- Braces a finned tower on its base block, so that its pipes don't carry it alone.
- Datum: centre of the block's top, y along the air stream (fan at −y), z up.
- Block: 39 mm wide in the middle, end faces at y ±33.5, M3 threads there at x ±13, z −4.5.
- Ten upright 6 mm pipe legs: x ±23; y −17.5, −6.5, 4.5, 15.5, 26.5. The part is lowered over them and soldered to them.
- Lowest fin: underside at z 27, also soldered.
- The fan hood has two hanging guides at x ±34.2, front edges at y −24.7, tips at z 21.5. The part must stop them moving forward.
- Hood flange: fills the space ahead of y −27.7.
- Air must pass along y.
- Load: 25 N sideways, about 58 mm above the datum.
- 50,000 a year.

A channel with its walls along y braces the tower and lets the air through. It is one stamping of 1 mm DC01 steel, nickel plated for soldering, 39 mm wide to match the block.

At z 27 the walls turn outward into lips that lie under the lowest fin. Each lip has five 6.2 mm seats for the legs. The seats start at x 19.9, inside the bend, so they are cut on through it.

At the front, an arm of each lip reaches out to x 36. Its rear edge at y −25 stands 0.3 mm ahead of the hood's guide, and its front edge stays 0.5 mm behind the hood's flange.

Two tabs at each end hang over the block with 0.3 mm of play, which the screws draw in. The sheet is too thin for a full M3 countersink, so the heads stand 0.25 mm proud.

The model, in FreeCAD:

```python
"""Saddle."""

import math
import FreeCAD as App
import Part
from FreeCAD import Vector

BRACKET_Z = 9.5
BRACKET_T = 2
BLOCK_D = 67
BLOCK_H = 10
WAIST = 39
BLOCK_Z = BRACKET_Z + BRACKET_T
PIPES = 5
PIPE_SEAT = 6.2  # the seats leave 0.1 of solder round the 6 mm legs
LEG_PITCH = 11
LEG_X = 23
LEG_MIDDLE = 4.5
LEG_Y = [LEG_MIDDLE + LEG_PITCH * (i - (PIPES - 1) / 2) for i in range(PIPES)]
FIN_Z = 48.5
SADDLE_T, SADDLE_R, SADDLE_LEAN = 1, 0.5, 19
SADDLE_Z = BLOCK_Z + BLOCK_H
SADDLE_H = FIN_Z - SADDLE_Z
SADDLE_FOOT = BLOCK_D / 2 - 1.5  # half the length of a wall at the floor
SADDLE_TOP = SADDLE_FOOT - (SADDLE_H - 2 * (SADDLE_R + SADDLE_T)) * math.tan(math.radians(SADDLE_LEAN))
LIP_X = 29.5  # the lips turn outward round the legs and carry the lowest fin
CATCH_ROOT, CATCH_TIP, CATCH_FRONT, CATCH_REAR = 32, 36, -27.2, -25  # an arm of each lip holds the hood's foot
LIP = [(WAIST / 2 + SADDLE_R, -SADDLE_TOP, 0), (LEG_X, CATCH_FRONT, 1), (CATCH_TIP, CATCH_FRONT, 0.5), (CATCH_TIP, CATCH_REAR, 0.5),
       (CATCH_ROOT, CATCH_REAR, 0.5), (LIP_X, LEG_Y[0], 3), (LIP_X, SADDLE_FOOT, 1), (WAIST / 2 + SADDLE_R, SADDLE_FOOT, 0)]
TAB_X, TAB_W, TAB_DROP, TAB_R, TAB_SCREW_DROP = 13, 10, 8.5, 3, 4.5
TAB_HOLE, TAB_SEAT = 4.4, 5.8  # the heads stand 0.25 proud of this thin sheet
TAB_Y = BLOCK_D / 2 + 0.3  # inside of a tab, with play for the extrusion; the screws draw it in

FRONT = App.Rotation(Vector(1, 0, 0), 90)  # x along X, y along Z
SIDE = App.Rotation(Vector(1, 1, 1), 120)  # x along Y, y along Z


def both_sides(half):
    """Corners (x, y, radius) of a right half, followed by their mirror images."""
    return half + [(-x, y, r) for x, y, r in reversed(half)]


def outline(corners, origin, rotation=App.Rotation()):
    """The face inside corners (x, y, radius)."""
    points = [Vector(x, y, 0) for x, y, _ in corners]
    bends = []  # start, middle and end of each corner
    for i, (_, _, radius) in enumerate(corners):
        corner = points[i]
        if radius:
            back = (points[i - 1] - corner).normalize()
            ahead = (points[(i + 1) % len(points)] - corner).normalize()
            angle = back.getAngle(ahead) / 2
            setback = radius / math.tan(angle)
            middle = corner + (back + ahead).normalize() * (radius / math.sin(angle) - radius)
            bends.append((corner + back * setback, middle, corner + ahead * setback))
        else:
            bends.append((corner, corner, corner))
    edges = []
    for i, (start, middle, end) in enumerate(bends):
        edges.append(Part.makeLine(bends[i - 1][2], start))
        if corners[i][2]:
            edges.append(Part.Arc(start, middle, end).toShape())
    face = Part.Face(Part.Wire(edges))
    face.Placement = App.Placement(origin, rotation)
    return face


def slot(y, z):
    """The face of a pair of leg seats, from side to side."""
    radius = PIPE_SEAT / 2
    a, b = Vector(-LEG_X, y - radius, z), Vector(LEG_X, y - radius, z)
    c, d = Vector(LEG_X, y + radius, z), Vector(-LEG_X, y + radius, z)
    return Part.Face(Part.Wire([
        Part.makeLine(a, b),
        Part.Arc(b, Vector(LEG_X + radius, y, z), c).toShape(),
        Part.makeLine(c, d),
        Part.Arc(d, Vector(-LEG_X - radius, y, z), a).toShape(),
    ]))


t, r, bend, half = SADDLE_T, SADDLE_R, SADDLE_R + SADDLE_T, WAIST / 2

# floor and walls, up to the lips
saddle = outline(
    both_sides([(half, 0, bend), (half, SADDLE_H - t, r), (half + bend, SADDLE_H - t, 0), (half + bend, SADDLE_H, 0), (half - t, SADDLE_H, bend), (half - t, t, r)]),
    Vector(0, SADDLE_FOOT, 0),
    FRONT,
).extrude(Vector(0, -2 * SADDLE_FOOT, 0))
side_points = [(-SADDLE_FOOT, 0), (SADDLE_FOOT, 0), (SADDLE_FOOT, SADDLE_H), (-SADDLE_TOP, SADDLE_H), (-SADDLE_TOP, SADDLE_H - bend), (-SADDLE_FOOT, bend)]
side_wire = Part.makePolygon([Vector(-half - r, y, z) for y, z in side_points + side_points[:1]])
side_view = Part.Face(side_wire).extrude(Vector(2 * (half + r), 0, 0))
saddle = saddle.common(side_view)

lip = outline(LIP, Vector(0, 0, SADDLE_H - t)).extrude(Vector(0, 0, t))
saddle = saddle.fuse(lip).fuse(lip.mirror(Vector(0, 0, 0), Vector(1, 0, 0))).removeSplitter()

# the legs' seats run on through the bend
for y in LEG_Y:
    seat = slot(y, SADDLE_H - bend).extrude(Vector(0, 0, bend))
    groove = Part.makeCylinder(PIPE_SEAT / 2, WAIST, Vector(-half, y, SADDLE_H - bend), Vector(1, 0, 0))
    saddle = saddle.cut(seat).cut(groove)
floor = Part.makeBox(WAIST - 2 * bend, 2 * (TAB_Y - r), t, Vector(bend - half, r - TAB_Y, 0))
saddle = saddle.fuse(floor).removeSplitter()

# four tabs
strip = outline(
    both_sides([(TAB_Y, 0, r), (TAB_Y, -TAB_DROP, 0), (TAB_Y + t, -TAB_DROP, 0), (TAB_Y + t, t, bend)]),
    Vector(-half, 0, 0),
    SIDE,
).extrude(Vector(WAIST, 0, 0))
for x in (-TAB_X, TAB_X):
    tab_front = outline(
        both_sides([(TAB_W / 2, -TAB_DROP, TAB_R), (TAB_W / 2, TAB_DROP, TAB_R)]),
        Vector(x, BLOCK_D, 0),
        FRONT,
    ).extrude(Vector(0, -2 * BLOCK_D, 0))
    tabs = strip.common(tab_front)
    for side in (-1, 1):
        face = Vector(x, side * (TAB_Y + t), -TAB_SCREW_DROP)
        inward = Vector(0, -side, 0)
        tabs = tabs.cut(Part.makeCylinder(TAB_HOLE / 2, t, face, inward))
        tabs = tabs.cut(Part.makeCone(TAB_SEAT / 2, 0, TAB_SEAT / 2, face, inward))
    saddle = saddle.fuse(tabs)

result = saddle.removeSplitter()
Part.show(result)
```
